For opposed cables and for the longest throw, each micro servo gets a four-armed horn. Design it around the output axis.

Along one line it needs holes on both sides, out to at least 12 mm. At right angles it needs two holes a side between 4 and 7 mm, for a second, slower linkage. Steps are 2 mm and the wire is 0.9 mm. Users cut off the arms they don't want, so each arm must be good by itself at the full 0.124 N m.

The spline has 20 teeth, 3.9 mm over tips and 3.5 mm at roots. Below its tip come a case boss at 2.5 mm, 5.75 mm off axis, and a collar at 2.7 mm. The screw is 1.7 x 4 mm, head 3.0 mm, pilot 3.9 mm deep. The horn must not rock on the spline. It will see damp air. We pack 200,000 a year.

Since any arm may be left alone, I size each for full stall. The long arms carry five holes each, from 5.7 to 13.7 mm. At the end hole the force is 0.124 / 0.0137 = 9 N, which gives about 19 MPa beside the hub in a 4.9 x 1.3 mm section. The short arms have holes at 4.7 and 6.7 mm. The outer ones see 18.5 N, but over a short lever, so a plain 4.8 mm wide bar stays near 14 MPa. PA6 has room for both, even damp.

Overall the horn is 31.2 x 17.2 mm. The corners between the arms are rounded by 0.5 mm.

A socket 2.3 mm deep and 0.03 mm tight stops any rocking while the horn is dry. In damp air PA6 can grow by over 1%, or 0.04 mm across the spline, and the shaft grows less, so this press may be lost. The screw then keeps the horn from rocking, as it clamps the socket's floor onto the shaft's end: it must always be fitted. The hub lifts the arms clear of the case's boss, and the screw's head has a shallow seat.

It is injection moulded. The gate is at the end of a short arm, so both long arms fill alike.

CAD program (build123d, mm):

```python
"""Cross horn, drawn upside down: its outer face lies on z = 0 and its hub points up.

On the servo the hub points down, and the spline's tip meets the socket's floor at z = 1.1.
"""

import math
from build123d import *

DRAFT = 0.5  # degrees
SPLINE_D = 3.9
SPLINE_ROOT_D = 3.5
SPLINE_TEETH = 20
ARM_T, HUB_D, HUB_H = 1.3, 5.7, 3.4
HORN_BLEND = 0.5  # in the corners between the arms
SOCKET_H, SOCKET_PRESS, SOCKET_LEAD_IN = 2.3, 0.03, 0.5  # a horn is pushed onto the spline, and has no play while dry
HORN_HOLE_D, HORN_HEAD_D, HORN_HEAD_H = 1.9, 3.4, 0.5  # seat of the horn screw
LINK_D, LINK_PITCH = 1, 2
CROSS_REACH, CROSS_ROOT_R, CROSS_TIP_R, CROSS_SHORT, CROSS_SHORT_R = 13.7, 2.6, 1.9, 6.2, 2.4
UP = (Align.CENTER, Align.CENTER, Align.MIN)


def polar(radius, angle):
    return radius * math.cos(math.radians(angle)), radius * math.sin(math.radians(angle))


def lean(depth):
    """How far a drafted face leans over a depth."""
    return depth * math.tan(math.radians(DRAFT))


def level(z, x=0):
    return Plane((x, 0, z))


def hung(feature, z):
    """The feature, hanging down from the height z."""
    return feature.moved(Location((0, 0, z), (180, 0, 0)))


def mouth(d, size):
    """The lead-in of a bore that opens downward."""
    with BuildPart() as cone:
        Cone(d / 2 + size, d / 2 - size, 2 * size, align=UP)
    return cone.part


def spline_outline(press):
    """The serration of the output shaft; with a press, that of a horn's socket."""
    step = 360 / SPLINE_TEETH
    corners = [(SPLINE_ROOT_D, -0.4), (SPLINE_D, -0.12), (SPLINE_D, 0.12), (SPLINE_ROOT_D, 0.4)]
    with BuildSketch() as outline:
        Polygon(*[polar((d - press) / 2, (k + at) * step) for k in range(SPLINE_TEETH) for d, at in corners], align=None)
    return outline.sketch


def arm_outline(root_r, tip_r, reach, angles):
    """Tapered arms with round ends."""
    slant = math.degrees(math.acos((root_r - tip_r) / reach))
    (x0, y0), (x1, y1) = polar(root_r, slant), polar(tip_r, slant)
    with BuildSketch() as arms:
        Circle(root_r)
        for angle in angles:
            Polygon((x0, -y0), (reach + x1, -y1), (reach + x1, y1), (x0, y0), align=None, rotation=angle)
            with Locations(polar(reach, angle)):
                Circle(tip_r)
    return arms.sketch


def link_row(reach, count, angles):
    """Places of the linkage holes, from each tip inward."""
    return [polar(reach - k * LINK_PITCH, angle) for angle in angles for k in range(count)]


def blended(plate):
    """The plate with its inside corners rounded."""
    with BuildSketch() as outline:
        add(plate)
        face = outline.face()
        inner = [v for v in outline.vertices() if sum(face.is_inside(Vector(v) + polar(0.05, a)) for a in range(0, 360, 10)) > 19]
        fillet(inner, HORN_BLEND)
    return outline.sketch


def horn(plate, links):
    """A flat plate with its linkage holes, under a hub with the spline socket and the screw's seat."""
    with BuildPart() as part:
        extrude(plate, ARM_T)
        with Locations((0, 0, ARM_T)):
            Cone(HUB_D / 2, HUB_D / 2 - 2 * lean(HUB_H - ARM_T), HUB_H - ARM_T, align=UP)
        Cylinder(HUB_D / 2, ARM_T, align=UP)
        with BuildSketch(level(HUB_H)):
            add(spline_outline(SOCKET_PRESS))
        extrude(amount=-SOCKET_H, mode=Mode.SUBTRACT)
        add(hung(mouth(SPLINE_ROOT_D, SOCKET_LEAD_IN), HUB_H), mode=Mode.SUBTRACT)
        Cylinder(HORN_HOLE_D / 2, HUB_H, align=UP, mode=Mode.SUBTRACT)
        Cylinder(HORN_HEAD_D / 2, HORN_HEAD_H, align=UP, mode=Mode.SUBTRACT)
        with Locations(*links):
            Cylinder(LINK_D / 2, ARM_T, align=UP, mode=Mode.SUBTRACT)
    return part.part


with BuildSketch() as plate:
    add(arm_outline(CROSS_ROOT_R, CROSS_TIP_R, CROSS_REACH, (0, 180)))
    SlotCenterToCenter(2 * CROSS_SHORT, 2 * CROSS_SHORT_R, rotation=90)

result = horn(blended(plate.sketch), link_row(CROSS_REACH, 5, (0, 180)) + link_row(CROSS_SHORT + LINK_D / 2, 2, (90, 270)))
```
